- Backs the six springs of an overload clutch in a milling machine's feed drive.
- Datum: rear face of the ball cage, 76 mm in diameter. The springs stand in its holes on a 62 mm circle; each is 10 mm outside.
- Each spring pushes with 190 N, and with 244 N while the clutch slips.
- The clutch's hub passes through the middle. Its thread M45x1.5 starts 2 mm behind the datum, and the hub ends at 16 mm.
- A slotted nut on that thread, 65 mm outside and 10 mm thick, clamps this part against the cage.
- Everything turns together, in splashed oil.
- 300 pieces a year.

The springs reach out to a radius of 31 + 5 = 36 mm, but the nut only to 32.5 mm. Without a plate they would hang over its edge and catch in its slots as it is tightened. A flat ring between them gives every spring a full seat.

At 76 mm outside it covers the cage's whole face. The 45.25 mm bore slips over the M45 thread.

The thickness of 4 mm follows from the hub. The nut then starts 2 mm past the beginning of the thread, so it can pull tight, and ends 2 mm before the hub does. It is also stiff enough: even if a whole spring's 244 N stood on the 3.5 mm overhang, a 10 mm wide strip would see 244 x 3.5 / (10 x 4² / 6) = 32 MPa.

Nothing slides on it, as springs, cage and nut turn together. So plain C45, turned and left unhardened, will do.

The model, in CadQuery:

```python
"""Spring plate."""

import cadquery as cq

CAGE_D = 76
CAGE_SEAT = 45

result = (
    cq.Workplane("XY")
    .circle(CAGE_D / 2)
    .extrude(4)
    .edges("%CIRCLE")
    .chamfer(0.3)
    .faces(">Z")
    .workplane()
    .hole(CAGE_SEAT + 0.25)
)
```
